Design the mounting for a bow plane's rotary drive inside a flooded underwater vehicle. Two are needed per vehicle, 48 a year.

Datum: the drive's axis, which points outboard, where it meets the mounting face.

- The drive has a 170 mm flange that lies on the outboard side. Its body, 128 mm in diameter, passes inboard.
- Six M8 × 40 screws on a 150 mm circle, the first 30 degrees from the fore-and-aft line, come through 24 mm of flanges.
- A welded aluminium rib stands 100 mm aft of the axis. Two 12 mm gussets run from it, centred 104 mm above and below the axis.
- Buoyancy foam begins 145 mm ahead of the axis.
- The plane's lift peaks at 3.2 kN, up or down, 0.52 m outboard of the face. Peak torque is 480 N m.
- Surroundings: seawater.

The drive needs a flat, stiff face with a hole, tied to the rib and gussets. A laser-cut plate of 6061-T6, 20 mm thick, gives that and welds to both. Its holes are drilled in a jig after welding, so heat does not shift the pattern, and then it is painted.

The plate is 210 × 220 mm. Its after edge lies on the rib, and its top and bottom edges lie flush with the gussets' outer faces. Lift makes a moment of 3.2 × 0.52 = 1.66 kN m, which the two gussets take as a pair of 8 kN forces 208 mm apart. The fore edge stops 110 mm from the axis, clear of the foam.

The opening is 128.6 mm, so the body drops through with 0.3 mm all round. The screws reach 16 mm into the plate, two diameters of thread. Peak torque puts 480 / (6 × 0.075) = 1.1 kN of shear on each.

The part in build123d (millimetres):

```python
"""Plane seat."""

import functools
from collections import namedtuple
from build123d import *

X_PLANE = 9525
THICK_PLATE = 20
X_FORE_RIB = 9405
SEAT_HALF = 110
ACT_D = 128
ACT_PCD = 150
THREAD = {3: (0.5, 3.4, 5.5, 2.5), 4: (0.7, 4.5, 7, 3), 5: (0.8, 5.5, 8.5, 4), 6: (1, 6.6, 10, 5), 8: (1.25, 9, 13, 6), 10: (1.5, 11, 16, 8),
          12: (1.75, 13.5, 18, 10), 16: (2, 17.5, 24, 14)}


def polygon(points):
    return Face(Wire.make_polygon(points))


def circle_of(pcd, count, z, first=0, down=False):
    return [Rot(0, 0, first + 360 * k / count) * Pos(pcd / 2, 0, z) * Rot(180 * down, 0, 0) for k in range(count)]


Drilling = namedtuple("Drilling", "place d depth tap pitch tap_depth sink ream", defaults=(0, 0, 0, 0, False))
DRILLED = []  # the holes of the piece in hand, for its drill jig


def under(places, depth):
    return [place * Pos(0, 0, -depth) for place in places]


def tapped(places, m, depth, pitch=0):
    pitch = pitch or THREAD[m][0]
    return [Drilling(place, round((m - pitch) * 10) / 10, depth + 2.5 * pitch, m, pitch, depth) for place in places]


@functools.cache
def drill_shape(d, depth, tap, tap_depth, sink):
    lead = 1 + d / 5
    mouth = [(sink / 2 + lead, lead), (d / 2, (d - sink) / 2)] if sink else [(tap / 2, lead), (tap / 2, -tap_depth), (d / 2, -tap_depth)] if tap else [(d / 2, lead)]
    return Solid.revolve(Plane.XZ * polygon([(0, lead), *mouth, (d / 2, -depth), (0, -depth - 0.3 * d)]), 360, Axis.Z).rotate(Axis.Z, 20)


def drill(holes, frame=Location()):
    """Cuts holes in the part that is being built; frame is where that part lies among the holes."""
    holes = [hole._replace(place=frame.inverse() * hole.place) for hole in holes]
    DRILLED.extend(holes)
    add([h.place * drill_shape(h.d, h.depth, h.tap, h.tap_depth, h.sink) for h in holes], mode=Mode.SUBTRACT)


def disc(d, y=0, z=0):
    return Face(Wire.make_circle(d / 2, Plane((y, z, 0))))


def both(*offsets):
    return [way * v for v in offsets for way in (-1, 1)]


def rectangle(y, z):
    return polygon([(y[0], z[0]), (y[1], z[0]), (y[1], z[1]), (y[0], z[1])])


def level_plate(plan, top, t, holes=()):
    with BuildPart() as plate:
        extrude(Pos(0, 0, top) * plan, t, dir=(0, 0, -1))
        if holes:
            drill(holes)
    return plate.part


ACTUATOR_SCREWS = circle_of(ACT_PCD, 6, 24, 30)
BOW_SEAT = (X_FORE_RIB + THICK_PLATE - X_PLANE, SEAT_HALF)
x = BOW_SEAT

result = level_plate(rectangle(x, both(SEAT_HALF)).cut(disc(ACT_D + 0.6)), 0, THICK_PLATE, tapped(under(ACTUATOR_SCREWS, 24), 8, THICK_PLATE + 3))
```
